Needed 200,000 times a year, this pin holds an upright against the side rail of a toy cart and is pulled out from the upright's side, with fingers, at 10 to 25 N. From the upright's outer face, the two beams fill 0 to 7.8 and 8.0 to 15.8 mm, with a brick's end possible at 16.0; each has a 4.9 mm hole with recesses 6.0 mm across and 0.8 deep at both mouths, and flares to 5.2 mm over the last 0.3 before each recess, and a second pin sits 8 mm away. The outer end should also accept a spare cross axle, 4.7 mm over the tips with 1.86 mm ribs, held only lightly and not used in this cart; the pin carries just a light dial head, and it is stored in damp cupboards.

Staying in the beams matters more here than holding an axle, and that picks the material. PA6 is tough under repeated snapping, and when it swells in damp air its ribs sit tighter in the holes. The cost is a socket that softens and, as it swells too, opens: about 1% on 4.65 mm is 0.05 mm, the whole of its grip. After a damp cupboard a spare axle may sit loose in it. This cart uses none, but the light hold that the brief asks for is missed. To keep it, the pin must be moulded in acetal, which swells by only about 0.2%, or 0.01 mm here, and whose fingers, bent by under 2% to pass a hole, bear repeated snapping too.

The shank passes both beams: 4.7 mm, with 4.95 mm ribs in each hole, slots so that they spring, and a 5.3 mm lip at the tip that ramps both ways. A 5.8 mm collar sits in the outer recess.

The head is a spool 7.7 mm long, with 7.4 mm flanges and a 6 mm waist. Fingertips catch behind the flange, and two heads 8 mm apart still clear each other by 0.6 mm. A slit through the waist lets the cross socket grip by 0.05 mm while it is dry, and a shallow dish guides the axle in.

It is injection moulded in a split cavity. A cross core from the head meets a round one from the tip, and the bore keeps the shank thin-walled.

The part in build123d (millimetres):

```python
"""Stop pin. Friction pin of two modules below the origin, with a bush for a head above it.

The origin lies 0.1 outside the upright's outer face; the beams are below it.
"""

import math
from build123d import *

PITCH = 8.0
GAP = 0.2  # between neighbours on the grid
ROUND_D = 7.4  # a beam's height, and the flanges of bushes
HOLE_D = 4.9
RECESS_DEPTH, HOLE_EASE = 0.8, 0.3  # the ease leads a pin's lip into the hole from either side
AXLE_D, AXLE_RIB, AXLE_ROOT_R = 4.7, 1.86, 0.4  # runs in HOLE_D with 0.2 of play
LEAD_IN = 0.3
SLIP, TIP_SLIP = 0.04, 0.08  # a gripping cross hole is this much over the axle at its flanks, which only key it, and at its two free tips
GRIP, GRIP_L = 0.08, 2.4  # defaults for the other two tips, which are tight over a land and spring the wall oval; this pin's socket takes SOCKET_GRIP instead, over a land that rises from its floor
SOCKET_GRIP = 0.05
SLIDE = 0.14  # the taper of the gripping arms is aimed at this much over the axle at the mouth, but runs out into the bore, at TIP_SLIP, about 1 mm below it
SLIT = 1.0  # lets a grip spring
CORE_DRAFT = 0.6
EDGE_R = 0.3
CORNER_R = 0.25
PIN_D, PIN_BORE = 4.7, 3.0
PIN_COLLAR_D = 5.8
PIN_RIB_D, PIN_RIB_W, PIN_RIB_L, RIB_RAMP = 4.95, 0.9, 2.0, 1.0  # friction ribs, 0.05 tight in the hole
LIP_D, LIP_LAND = 5.3, 0.1  # over both fingers; the lip is oval and dies away toward the slot, so each finger gives 0.2 to pass a hole
LIP_ANGLE = 30.0  # to the axis, ahead and behind, so that a pin goes in and comes out with 10 to 25 N
PIN_SLOT_W, PIN_SLOT_L = 1.4, 6.4
PIN_WINDOW_L = 6.0  # lets the ribs of a long shank's inner module spring
PIN_PLAY = 0.05  # between a collar, or a lip's ramp, and the floor of its recess
COLLAR_L = GAP + 2 * (RECESS_DEPTH - PIN_PLAY)
BUSH_L = 7.7
FLANGE_L, WAIST_D = 1.1, 6.0
BUSH_SLIT_L = 4.6
DISH_D, DISH_DEPTH = 5.6, 0.4
HEAD_TOP = BUSH_L - GAP / 2 + PIN_PLAY


def length_of(modules):
    """An element's length for so many steps of the grid."""
    return modules * PITCH - GAP


def cross(d=AXLE_D, rib=AXLE_RIB, corner_r=AXLE_ROOT_R):
    """The kit's axle section, or that of a hole for it."""
    with BuildSketch() as section:
        Rectangle(2 * d, rib)
        Rectangle(rib, 2 * d)
        fillet(section.vertices().sort_by_distance((0, 0, 0))[:4], corner_r)
        Circle(d / 2, mode=Mode.INTERSECT)
    return section.sketch


def cross_hole(length, grip=GRIP, lead=LEAD_IN, land=GRIP_L):
    """The kit's cross hole along z, centred. Its two arms along x taper to a land that grips; the other two stay clear, so that the wall can spring oval."""
    bore = cross(AXLE_D + TIP_SLIP, AXLE_RIB + SLIP) if grip else cross(AXLE_D + SLIDE, AXLE_RIB + SLIDE)
    mouth = cross(AXLE_D + 2 * LEAD_IN, AXLE_RIB + 2 * LEAD_IN, AXLE_ROOT_R - LEAD_IN)
    tight, clear = (AXLE_D - grip) / 2, (AXLE_D + SLIDE) / 2
    with BuildPart() as pads:
        with BuildSketch(Plane.XZ):
            Polygon((tight, 0), (tight, -land / 2), (clear, -length / 2), (clear, 0), align=None)
        revolve(axis=Axis.Z)
        Box(PITCH, AXLE_D / 2, length, mode=Mode.INTERSECT)
    with BuildPart() as hole:
        extrude(bore, amount=-length / 2)
        if grip:
            add(pads.part, mode=Mode.SUBTRACT)
        with BuildSketch(Plane.XY.offset(-length / 2)):
            add(mouth)
        extrude(amount=lead, taper=math.degrees(math.atan(LEAD_IN / lead)))
        mirror(about=Plane.XY)
    return hole.part


def pin_bore(low, high):
    """A pin's bore along z: two drafted cores that meet halfway."""
    waist = PIN_BORE / 2 - (high - low) / 2 * math.tan(math.radians(CORE_DRAFT))
    with BuildPart() as bore:
        with BuildSketch(Plane.XZ):
            Polygon((0, low), (PIN_BORE / 2, low), (waist, (low + high) / 2), (PIN_BORE / 2, high), (0, high), align=None)
        revolve(axis=Axis.Z)
    return bore.part


def spool(length):
    """The outside of a bush along z: a waist between two flanges."""
    with BuildPart() as body:
        with BuildSketch(Plane.XZ) as profile:
            Rectangle(ROUND_D / 2, length, align=(Align.MIN, Align.CENTER))
            with Locations((WAIST_D / 2, 0)):
                Rectangle(ROUND_D, length - 2 * FLANGE_L, align=(Align.MIN, Align.CENTER), mode=Mode.SUBTRACT)
            fillet(profile.vertices().group_by(Axis.X)[1], CORNER_R)
            fillet(profile.vertices().group_by(Axis.X)[-1], EDGE_R)
        revolve(axis=Axis.Z)
    return body.part


def slit(length, width=SLIT):
    """A round-ended slit that lies along z and goes right through along y."""
    with BuildPart() as cut:
        with BuildSketch(Plane.XZ):
            SlotOverall(length, width, rotation=90)
        extrude(amount=PITCH, both=True)
    return cut.part


def shank(modules):
    """A pin's shank from the grid plane z = 0 upward: friction ribs in every hole it passes, slotted under them, and an oval lip at its end."""
    tip, slope, proud = length_of(modules) + GAP / 2, math.tan(math.radians(LIP_ANGLE)), (LIP_D - PIN_D) / 2
    crown = tip - RECESS_DEPTH + PIN_PLAY + (LIP_D - HOLE_D - HOLE_EASE) / 2 / slope
    middles = [(k + 0.5) * PITCH for k in range(modules)]
    slot, window = slit(2 * PIN_SLOT_L, PIN_SLOT_W), slit(PIN_WINDOW_L, PIN_SLOT_W)
    with BuildPart() as lip:  # each finger's lip has the shank's radius, about an axis that is set outward
        with BuildSketch(Plane.XZ):
            foot, nose = crown - 2 * proud / slope, crown + LIP_LAND
            Polygon((proud, foot), (PIN_D / 2 - proud, foot), (LIP_D / 2, crown), (LIP_D / 2, nose),
                    (LIP_D / 2 - (tip - nose) * slope, tip), (proud, tip), align=None)
        revolve(axis=Axis((proud, 0, 0), (0, 0, 1)))
        split(bisect_by=Plane.YZ.offset(proud))
        mirror(about=Plane.YZ)
    with BuildPart() as ribs:
        with BuildSketch(Plane.XZ):
            for middle in middles:
                start, end = middle - PIN_RIB_L / 2, middle + PIN_RIB_L / 2
                Polygon((0, start - RIB_RAMP), ((PIN_D - GAP) / 2, start - RIB_RAMP), (PIN_RIB_D / 2, start),
                        (PIN_RIB_D / 2, end), ((PIN_D - GAP) / 2, end + RIB_RAMP), (0, end + RIB_RAMP), align=None)
        revolve(axis=Axis.Z)
        with BuildSketch():
            Rectangle(PITCH, PIN_RIB_W, rotation=45)
            Rectangle(PITCH, PIN_RIB_W, rotation=-45)
        extrude(amount=tip, mode=Mode.INTERSECT)
    with BuildPart() as pin:
        Cylinder(PIN_D / 2, crown + LIP_LAND / 2, align=(Align.CENTER, Align.CENTER, Align.MIN))
        add([lip.part, ribs.part])
        with Locations((0, 0, tip)):
            add(slot, mode=Mode.SUBTRACT)
        for middle in middles[:-1]:
            with Locations((0, 0, middle)):
                add(window, mode=Mode.SUBTRACT)
    return pin.part


def stop_pin_socket():
    """The dished cross hole in a stop pin's head."""
    depth = HEAD_TOP - DISH_DEPTH - FLANGE_L
    bore = cross_hole(2 * depth, SOCKET_GRIP, land=depth)
    with BuildPart() as socket:
        with Locations((0, 0, FLANGE_L)):
            add(bore)
        split(bisect_by=Plane.XY.offset(FLANGE_L))
        with Locations((0, 0, HEAD_TOP)):
            Cylinder(DISH_D / 2, 2 * DISH_DEPTH)
    return socket.part


long, bore = shank(2), pin_bore(-2 * PITCH, PITCH)
head, socket, spring = spool(BUSH_L), stop_pin_socket(), slit(BUSH_SLIT_L)
with BuildPart() as pin:
    add(long, rotation=(180, 0, 0))
    Cylinder(PIN_COLLAR_D / 2, COLLAR_L)
    with Locations((0, 0, HEAD_TOP - BUSH_L / 2)):
        add(head)
        add(spring, mode=Mode.SUBTRACT)
    add([socket, bore], mode=Mode.SUBTRACT)

result = pin.part
```
